Please design the base for the two starter batteries of a generator set. It stands on the flat lid of the diesel tank, 3 mm steel sheet that must not be drilled.

Each battery is 353 mm long, 175 wide and 190 high, and weighs 24 kg. They stand end to end along the skid, with their middles 370 mm apart. A strap 40 mm wide passes over the middle of each, in a recess 3 mm deep that keeps the battery from sliding lengthwise. Its feet are 3 mm thick, reach 126 mm to either side of the batteries' centre line, and take an M8 × 16 bolt at 112 mm.

Measured from the point midway between the batteries, a rail stands 148 mm away on the outer side, and a switch stand 373 mm away toward one end. The set travels on trucks, so the batteries must stay put on rough roads. Rain and spilt diesel can reach the lid. One per set, 300 sets a year.

The strap bolts need threads, and the tank's lid can't have any. I therefore raise the batteries on a channel, open side down, whose two legs are welded to the lid. It is laser cut and folded from 4 mm S235. The outer leg stands 148 − 135 = 13 mm from the rail, too close for a welding torch. It is therefore welded at its two ends only, 20 mm in along its inside, before the switch stand goes on. The inner leg is welded along its outside.

An M8 × 16 bolt passes 3 mm of strap and 4 mm of plate, and its end stands out 9 mm below. The channel is 35 mm high, so 31 mm are free under the plate and the bolts stay well clear of the tank.

The four M8 threads are tapped straight into the plate. At a pitch of 1.25 mm, 4 mm give about three turns. A battery weighs 24 × 9.81 = 235 N, and if a jolt throws it up at 3 g, two bolts share 3 × 235 = 705 N, about 350 N each. With half the thread's cylinder in shear, π × 8 × 4 / 2 = 50 mm², and 0.58 × 235 = 136 N/mm² for S235, each thread holds 6.8 kN. The bolts are tightened to 8 N·m, no more, which pulls about 8 / (0.2 × 0.008) = 5000 N, so the threads don't strip.

The batteries cover 370 + 353 = 723 mm, so I make the plinth 740 mm long. It is 270 mm wide. The bends take 8 mm at each side, which leaves the plate flat out to 127 mm, just past the straps' feet at 126.

The model, in FreeCAD:

```python
"""Battery plinth."""

import FreeCAD as App
import Part
from FreeCAD import Vector


def both(half, middle=0):
    return middle - half, middle + half


def grid(us, vs):
    return [(u, v) for u in us for v in vs]


PLINTH = (740, 270, 35)
PLINTH_T = 4
BATTERY_PITCH = 370
BATTERY_BOLT_Y = 112


def block(long, wide, bottom, top, radius):
    """A block along x, centred on x and y, with its two long top edges rounded."""
    box = Part.makeBox(long, wide, top - bottom, Vector(-long / 2, -wide / 2, bottom))
    edges = [e for e in box.Edges
             if abs(e.CenterOfMass.x) < 1e-6 and abs(e.CenterOfMass.z - top) < 1e-6]
    return box.makeFillet(radius, edges)


def channel(long, wide, high, t):
    """A channel lying on its legs, its back on z = 0, bent to an inside radius of one thickness."""
    outside = block(long, wide, -high, 0, 2 * t)
    inside = block(long, wide - 2 * t, -high, -t, t)
    return outside.cut(inside)


long, wide, high = PLINTH
part = channel(long, wide, high, PLINTH_T)
holes = [Part.makeCylinder(8 / 2, PLINTH_T, Vector(x, y, -PLINTH_T))
         for x, y in grid(both(BATTERY_PITCH / 2), both(BATTERY_BOLT_Y))]  # tapped M8
part = part.cut(holes)

result = part
Part.show(result)
```
